- Holds down the sprung cradle of a breaker until a trip bar turns. Two work side by side.
- Datum: the trip bar's axis.
- The cradle ends in a steel web 1.5 mm thick and 3 mm high. Its top edge is 8.5 mm above the axis, and its near face is 0.3 mm from the axis on the latch's side.
- The web pulls upward with about 47 N on each latch.
- Release must come within 5° of turn, and the pull itself must not turn the bar.
- After a trip the web comes down from above and must push the latch aside.
- The trip bar is moulded plastic. Round the latch it offers 7 mm to the side of the axis, and 2.5 mm above and below it.
- Greased sliding contact, for the breaker's life.
- Quantity: 4,000 a year.

The latch is a flat hook, 1.5 mm thick. Its nose overlaps the web by 0.7 mm. At 8.5 mm from the axis that lets go after 0.7 / 8.5, or 4.7°. The overlap is centred within 0.1 mm of the axis, so the 47 N pull has almost no lever to turn the bar.

The bite is only 0.7 × 1.5 mm, about 45 MPa, and it slides under load at every trip. A worn edge would shift the trip point. So the steel is C45, hardened to 50 HRC and blackened.

Above the nose the hook slopes back, and the returning web rides down this slope. Below, the tang narrows from 3.5 to about 2.5 mm and widens again. The trip bar is moulded round it, and the waist keeps it from pulling out.

The outline is laser cut, and nothing is bent.

The model, in build123d:

```python
"""Main latch."""

from math import acos, sin, tan
from build123d import *

MAIN_SPLIT = 38
TRIP_BAR = Vector(-35, MAIN_SPLIT)
MECH_T = 1.5
TRIP_PAD = 2.5
LATCH_Z = 46.5
LATCH_BITE = 0.7
CRADLE_TAIL = -36.2


def outline(points, plane=Plane.XY):
    """A sketch inside these corners; a third number is a corner's radius."""
    if sum(a[0] * b[1] - a[1] * b[0] for a, b in zip(points, points[1:] + points[:1])) < 0:
        points = points[::-1]
    corners, edges, ends = [Vector(*p[:2]) for p in points], [], []
    for k, (p, given) in enumerate(zip(corners, points)):
        if len(given) < 3:
            ends.append((p, p))
            continue
        u, v = (corners[k - 1] - p).normalized(), (corners[(k + 1) % len(corners)] - p).normalized()
        r, half = given[2], acos(u.dot(v)) / 2
        ends.append((p + u * (r / tan(half)), p + v * (r / tan(half))))
        edges.append(Edge.make_three_point_arc(ends[-1][0], p + (u + v).normalized() * (r / sin(half) - r), ends[-1][1]))
    edges += [Edge.make_line(a[1], b[0]) for a, b in zip(ends, ends[1:] + ends[:1]) if (a[1] - b[0]).length > 1e-6]
    face = Face(Wire(edges))
    return plane * (face if face.normal_at().Z > 0 else -face)


def latch_outline(plane=Plane.XY):
    """A hook on a waisted tang; at a reset the cradle's web rides down its slope."""
    catch, web = LATCH_Z - TRIP_BAR.Y, CRADLE_TAIL + MECH_T - TRIP_BAR.X
    return outline([(1.5, -TRIP_PAD), (5, -TRIP_PAD), (4, 0, 1), (5, TRIP_PAD), (5, catch + 3.3, 1), (2.6, catch + 3.3, 1), (web - LATCH_BITE, catch + 0.6), (web - LATCH_BITE, catch),
                    (web + 0.1, catch), (web + 0.1, 3.2), (1.5, 3.2)], plane)


with BuildPart() as latch:
    extrude(latch_outline(), MECH_T / 2, both=True)

result = latch.part
```
